A toy spider has a feeler on each side of its mouth. They are for show, but children pull at them, and they must never come off.

Each sits in a notch in the belly's upright wall. The wall is 1.6 mm thick and its rim is 35 mm above the floor. The notch is 7.5 mm deep from the rim, 4.1 mm wide at its foot and 4.9 mm at the rim. The head shell later closes it from above, so nothing may stand over the rim within 8 mm of the wall. The left and right notches are mirror images and point outward.

- Reaches 30 to 45 mm ahead of the wall, and stays at least 10 mm off the floor.
- Bears 10 N in any direction at its tip.
- Looks like a jointed, glossy black limb from above and from the sides.
- Goes in from above, and cannot turn in its notch.
- 200,000 a year, for both sides together.

The feeler is the same on both sides of its middle plane, so one ABS moulding serves left and right. The mould parts on that plane with polished cavities, and a slide from below hollows the limb. The walls at the neck are about 1.6 mm, which avoids sink marks, and the opening faces the floor.

A root, a thinner neck and a curved claw give the jointed look. The claw ends 37 mm ahead of the wall and about 17 mm above the floor.

A peg 4 mm wide and 7 mm high fills the notch and keys the feeler against turning. Behind the wall it hooks down by 2.5 mm, so a pull loads the hook as well as the glue. With 10 N sideways at the tip the peg sees 10 × 37 / 18.7 = 20 MPa, about half of what ABS bears. The root's top stays 0.2 mm under the rim, clear of the head.

The model, in FreeCAD:

```python
"""Feeler."""

import math
import FreeCAD as App
import Part
from FreeCAD import Vector

RIM = 35  # head and abdomen stand on the belly at this height
DRAFT = 1
FEELER_ROOT = ([(0.5, 34.8), (5, 34.8), (10.6, 34.8)], [(0.5, 25), (5, 25), (10.6, 25.5)], (7, 7), 1.2)
FEELER_NECK = ([(9, 33.2), (14, 33.8), (20, 34.2)], [(9, 26), (14, 26.6), (20, 27.4)], (5.8, 5.8), 0.8)
FEELER_CLAW = ([(20.4, 37.8), (27, 34.4), (33.4, 27), (37.4, 17.8)], [(18.4, 27.2), (25, 25.6), (30, 22), (33.4, 16.8)], (7, 3.8), 1)


def slope(degrees):
    return math.tan(math.radians(degrees))


def outline(points, grow=0, z=0):
    """A closed wire through the points, grown outward."""
    loop = [Vector(x, y, 0) for x, y in points]
    way = math.copysign(1, sum(a.cross(b).z for a, b in zip(loop, loop[1:] + loop[:1])))
    moved = []
    for before, here, after in zip(loop[-1:] + loop, loop, loop[1:] + loop[:1]):
        a, b = ((step / step.Length).cross(Vector(0, 0, way)) for step in (here - before, after - here))
        moved.append(here + (a + b) * (grow / max(1 + a.dot(b), 0.4)) + Vector(0, 0, z))
    return Part.makePolygon(moved + moved[:1])


def prism(points, z0, z1, grow=0, draft=DRAFT):
    """The outline drawn from z0 to z1, narrowing by the draft."""
    return Part.makeLoft([outline(points, grow, z0), outline(points, grow - abs(z1 - z0) * slope(draft), z1)], True, True)


def curve(points):
    spline = Part.BSplineCurve()
    spline.interpolate(Points=points, Parameters=[float(k) for k in range(len(points))])
    return spline.toShape()


def segment(upper, lower, widths, bevel):
    """A piece of a limb between two curves in the xz plane, with a bevelled and slightly ridged upper edge."""
    upper, lower = ([Vector(x, 0, z) for x, z in run] for run in (upper, lower))
    centre = sum(upper + lower, Vector()) / (2 * len(upper))
    x0, x1 = upper[0].x, upper[-1].x

    def layer(side, short, drop, shrink):
        def place(p, down):
            inward = centre - p
            p = p + down + inward * (shrink / inward.Length)
            return Vector(p.x, side * ((widths[0] + (widths[1] - widths[0]) * (p.x - x0) / (x1 - x0)) / 2 - short), p.z)
        steps = [upper[min(k + 1, len(upper) - 1)] - upper[max(k - 1, 0)] for k in range(len(upper))]
        downs = [Vector(t.z, 0, -t.x) / t.Length for t in steps]
        for k in (0, -1):  # at its ends the bevel runs down the end face
            edge = lower[k] - upper[k]
            edge = edge / edge.Length
            downs[k] = edge / max(edge.dot(downs[k]), 0.7)
        top = [place(p, down * drop) for p, down in zip(upper, downs)]
        low = [place(p, Vector()) for p in lower]
        return Part.Wire([
            curve(top),
            Part.LineSegment(top[-1], low[-1]).toShape(),
            curve(low[::-1]),
            Part.LineSegment(low[0], top[0]).toShape(),
        ])
    return Part.makeLoft([layer(-1, 0, bevel + 0.3, 0.25), layer(-1, bevel * 0.8, 0.3, 0.18), layer(0, 0, 0, 0), layer(1, bevel * 0.8, 0.3, 0.18), layer(1, 0, bevel + 0.3, 0.25)], True, True)


def feeler_skin():
    root, neck, claw = segment(*FEELER_ROOT), segment(*FEELER_NECK), segment(*FEELER_CLAW)
    return root.multiFuse([neck, claw]).removeSplitter()


def plate(points, y0, y1):
    """The outline in the xz plane, extruded from y0 to y1."""
    corners = [Vector(x, y0, z) for x, z in points]
    return Part.Face(Part.makePolygon(corners + corners[:1])).extrude(Vector(0, y1 - y0, 0))


def limb_core(roof, plan, top, low):
    # the hollow of a limb, open below: its roof line and its half width at the top
    (x0, z0), (x1, z1) = roof[0], roof[-1]
    side = plate([(x0 - (z0 - low) * slope(DRAFT), low), *roof, (x1 + (z1 - low) * slope(DRAFT), low)], -6, 6)
    return side.common(prism([*plan, *[(x, -y) for x, y in plan[::-1]]], top, low - 1, 0, -0.55))


FEELER_PEG_W, FEELER_PEG_Z = 4, 27.5


def feeler_core(low=12):
    return limb_core([(2.4, 32.8), (8.6, 32.8), (9.4, 31.5), (21, 32.4), (21.9, 34.6), (26, 32.7), (31, 26.9)], [(1, 1.25), (23, 1.25), (33, 0.55)], 36, low)


feeler = feeler_skin().cut(feeler_core())
# keyed peg that hooks over the belly's wall
peg = plate([(1, FEELER_PEG_Z), (1, RIM - 0.5), (-3.5, RIM - 0.5), (-3.5, FEELER_PEG_Z - 2.5), (-2.3, FEELER_PEG_Z - 2.5), (-2.2, FEELER_PEG_Z)], -FEELER_PEG_W / 2, FEELER_PEG_W / 2)
feeler = feeler.fuse(peg).removeSplitter()

result = feeler
Part.show(result)
```
